Top cover of a tracked beach robot, over batteries, motors and tracks. 60 a year.

Datum: centreline (x), rear supports (y forward), and the supports' top faces (z). In mm:
- Supports with M6 threads: (±332, ±21), (±400, 275), (±205, 911 and 953).
- The battery room's walls stand at x ±250, from y 295 to 1,220. Their top edge is at z −4 and curves down to −28.5 at the front. A sponge seal on it needs a gap of 4.
- Raised lift parts come up through the deck's plane: within x ±31 as far forward as y −135, and within x ±247 as far as y −190.
- A 22 mm stop switch goes at (197, 395).
- The tracks reach x ±655 and run from y −250 to 1,280, with their tops at z −273.
- The machine may be 1,500 wide.

Shaken at 0.2 g, 5 times a second. Rain, salt, thrown sand.

One sheet has to keep rain out of the battery room and shed what the tracks throw up. I use 2 mm S235, stiffened by its own folds: the flat top is 1,000 mm wide, then slopes down to a rim and a turned-down edge, 1,300 mm over all. That nearly covers the tracks in width. In length it doesn't: the skirts slant back at the front, and leave up to 345 mm of the tracks' front ends open.

At the front the hull's edge curves down, and the seal needs the same gap all along it. So the nose is rolled to an outside radius of 390 mm through 50 degrees, and its sides taper in plan.

The lift rises through the deck's plane at the rear, so a wide notch is cut there, deepest in the middle. The ten support holes are 7 mm for M6 screws, which lets a long folded sheet find its threads. The four at x ±205 open into the battery room, and rain can seep in past plain screw heads, so those four screws go in with sealing washers: stainless steel, 16 mm wide and 3 mm thick with the EPDM bonded underneath, which closes on the deck round the hole and on the screw. These screws are M6x12, since washer and deck take up 5 mm and leave 7 mm in the thread. There are four more 7 mm holes in the rims. Laser, brake and rolls need no special tools for 60 a year.

The part in CadQuery (millimetres):

```python
"""Deck. The brief's datum lies at y = 1505 and z = 658 here."""

import math
import cadquery as cq

RAIL_X = 400
OUTRIGGER_Y = (1230, 1505)
DECK_BEAM_Y = 2437
DECK_Z = 660
DECK_T = 2
DECK_REAR = 1235
SCREW_PAIR = 21
DECK_PADS = ((332, OUTRIGGER_Y[1], (-1, 1)), (205, DECK_BEAM_Y, (-1, 1)), (RAIL_X, 1780, (0,)))  # x, y, holes used
DECK_SCREWS = [(s * x, y + k * SCREW_PAIR) for s in (1, -1) for x, y, used in DECK_PADS for k in used]  # sealing washers at x = 205 and -205
SKIRT = [(500, DECK_Z), (585, 597), (650, 597), (650, 577)]  # (x, z)
SKIRT_ENDS = (2560, 2490, 2440)
RIM_SCREWS = [(s * 632, y) for s in (1, -1) for y in (1915, 2080)]  # (x, y)
NOSE_Y, NOSE_R, NOSE_ANGLE, NOSE_HALF = 2590, 390, 50, (490, 205)
STOP_BUTTON = (197, 1900)  # (x, y)


def deck_nose():
    """The rolled nose, which tapers in plan."""
    centre = (NOSE_Y, DECK_Z - NOSE_R)
    middle, tip = (
        (centre[0] + NOSE_R * math.sin(math.radians(a)), centre[1] + NOSE_R * math.cos(math.radians(a)))
        for a in (NOSE_ANGLE / 2, NOSE_ANGLE)
    )
    drum = (
        cq.Workplane("YZ", origin=(-600, 0, 0))
        .moveTo(NOSE_Y, DECK_Z)
        .threePointArc(middle, tip)
        .lineTo(*centre)
        .close()
        .extrude(1200)
    )

    # the taper is drawn on the chord of the roll, and runs on past both ends
    tilt = math.radians(NOSE_ANGLE / 2)
    chord = 2 * NOSE_R * math.sin(tilt)
    lean = (NOSE_HALF[0] - NOSE_HALF[1]) / chord
    back, front = -100, chord + 100
    wide, narrow = NOSE_HALF[0] - lean * back, NOSE_HALF[0] - lean * front
    on_chord = cq.Plane(origin=(0, NOSE_Y, DECK_Z), xDir=(1, 0, 0), normal=(0, math.sin(tilt), math.cos(tilt)))
    taper = (
        cq.Workplane(on_chord)
        .workplane(offset=-400)
        .polyline([(-wide, back), (wide, back), (narrow, front), (-narrow, front)])
        .close()
        .extrude(500)
    )

    skin = drum.intersect(taper).faces("%CYLINDER").val()
    return cq.Workplane(obj=skin.thicken(-DECK_T if skin.normalAt().z > 0 else DECK_T))


(shoulder, _), (foot, foot_z), (rim, _), _ = SKIRT
slope = cq.Vector(foot - shoulder, 0, foot_z - DECK_Z)

# the bent sheet, with an inside radius of DECK_T
section = SKIRT[::-1] + [(-x, z) for x, z in SKIRT]
deck = (
    cq.Workplane("XZ", origin=(0, DECK_REAR, 0))
    .polyline(section)
    .close()
    .extrude(DECK_REAR - SKIRT_ENDS[0])
)
for x, z, radius in ((shoulder, DECK_Z, 2 * DECK_T), (foot, foot_z, DECK_T), (rim, foot_z, 2 * DECK_T)):
    deck = (
        deck.edges("|Y")
        .filter(lambda e: abs(abs(e.Center().x) - x) < 0.1 and abs(e.Center().z - z) < 0.1)
        .fillet(radius)
    )
deck = deck.faces("<Z or <Y or >Y").shell(-DECK_T)

front_strip = (
    cq.Workplane("XY")
    .box(2 * NOSE_HALF[0], NOSE_Y - SKIRT_ENDS[0], DECK_T, centered=(True, False, False))
    .translate((0, SKIRT_ENDS[0], DECK_Z - DECK_T))
)
deck = deck.union(front_strip).union(deck_nose())

# the skirts' front ends slant back
skirt = cq.Plane(origin=(shoulder, 0, DECK_Z), xDir=(slope.x, 0, slope.z), normal=(-slope.z, 0, slope.x))
trim = [(6, SKIRT_ENDS[0]), (slope.Length - 6, SKIRT_ENDS[1]), (slope.Length + 20, SKIRT_ENDS[1]),
        (slope.Length + 20, NOSE_Y), (6, NOSE_Y)]
skirt_end = cq.Workplane(skirt).workplane(offset=-20).polyline(trim).close().extrude(40)
trim = [(foot + 6, SKIRT_ENDS[1]), (rim - 10, SKIRT_ENDS[2]), (rim + 5, SKIRT_ENDS[2]), (rim + 5, NOSE_Y), (foot + 6, NOSE_Y)]
rim_end = cq.Workplane("XY", origin=(0, 0, foot_z - 30)).polyline(trim).close().extrude(60)
for end in (skirt_end, rim_end):
    deck = deck.cut(end).cut(end.mirror("YZ"))

notch = (
    cq.Workplane("XY", origin=(0, 0, DECK_Z - 5))
    .polyline([(400, DECK_REAR - 5), (400, 1300), (0, 1420), (-400, 1300), (-400, DECK_REAR - 5)])
    .close()
    .extrude(10)
    .edges("|Z and (not <Y) and (not >Y)")
    .fillet(40)
    .edges("|Z and >Y")
    .fillet(600)
)
deck = deck.cut(notch)

top = cq.Workplane("XY", origin=(0, 0, DECK_Z))
deck = deck.copyWorkplane(top).pushPoints(DECK_SCREWS + RIM_SCREWS).hole(7)
deck = deck.copyWorkplane(top).pushPoints([STOP_BUTTON]).hole(22.5)

result = deck
```
